- Holds a cord with 60 N on it under a drone, and lets it go in flight.
- Datum, mm: the axis of a servo's level shaft. The shaft is 6 across with a flat 2 from the axis, straight above it when the hook is shut; it gives 0.5 N m, 1.5 stalled.
- The hook turns between two cheeks 5.5 apart. At the shaft, bush flanges 12 across leave 3.5.
- The cheeks have a throat for the cord, 10 wide, centred under the axis, open from 9 to 27 below it.
- Shut, the hook must bar the throat and must not load the servo. Open, it must clear it, within 50 degrees.
- Room: radius 27, but 11 straight above the axis.
- Wet, no upkeep; the cord must not chafe.
- 2,000 a year.

If the cord rests on an arc round the shaft, it hangs plumb under the axis and its pull makes no torque. So the bill is an arc, 19 to 25 mm from the axis. Opening only has to beat friction: 60 x 19 x 0.3 = 0.34 N m, under the 0.5.

Shut, the bill crosses the throat and ends 6 mm beyond its far edge. A turn of 50 degrees draws it about 2 mm clear of the near edge.

The shape is flat, so it is laser-cut from 3 mm stainless 304, which leaves 0.25 mm on each side at the bushes. Tumbling rounds the edges for the cord.

One spoke, 7 mm wide, carries the bill. The load hangs 15.6 mm from its heel: 934 N mm on 18 mm³ is 52 MPa, which leaves room for a snatch. The 14 mm hub has a bore with a flat, so the shaft drives it without a screw.

The part in CadQuery (millimetres):

```python
"""Release hook, drawn shut: the shaft's axis is Z, and Y points up."""

import math

import cadquery as cq

HOOK = 3
HOOK_RADII = (19, 25)
HOOK_ARC = (225, 292)
HOOK_HUB = 14
HOOK_SPOKE = 7
SERVO_SHAFT = 6
SERVO_FLAT = 2

(inner, outer), (heel, tip) = HOOK_RADII, HOOK_ARC
middle = (inner + outer) / 2


def polar(radius, angle):
    a = math.radians(angle)
    return radius * math.cos(a), radius * math.sin(a)


bill = (
    cq.Workplane("XY")
    .moveTo(*polar(inner, heel))
    .threePointArc(polar(inner, (heel + tip) / 2), polar(inner, tip))
    .tangentArcPoint(polar(outer, tip), relative=False)
    .threePointArc(polar(outer, (heel + tip) / 2), polar(outer, heel))
    .close()
    .extrude(HOOK)
)
spoke = (
    cq.Workplane("XY")
    .pushPoints([polar(middle / 2, heel)])
    .slot2D(middle + HOOK_SPOKE, HOOK_SPOKE, heel)
    .extrude(HOOK)
)
hub = cq.Workplane("XY").circle(HOOK_HUB / 2).extrude(HOOK)

bore = SERVO_SHAFT / 2 + 0.05
flat = SERVO_FLAT + 0.05  # the flat that the servo's shaft drives
half = math.sqrt(bore**2 - flat**2)
shaft = (
    cq.Workplane("XY")
    .moveTo(half, flat)
    .threePointArc((0, -bore), (-half, flat))
    .close()
    .extrude(HOOK)
)

result = bill.union(spoke).union(hub).cut(shaft)
```
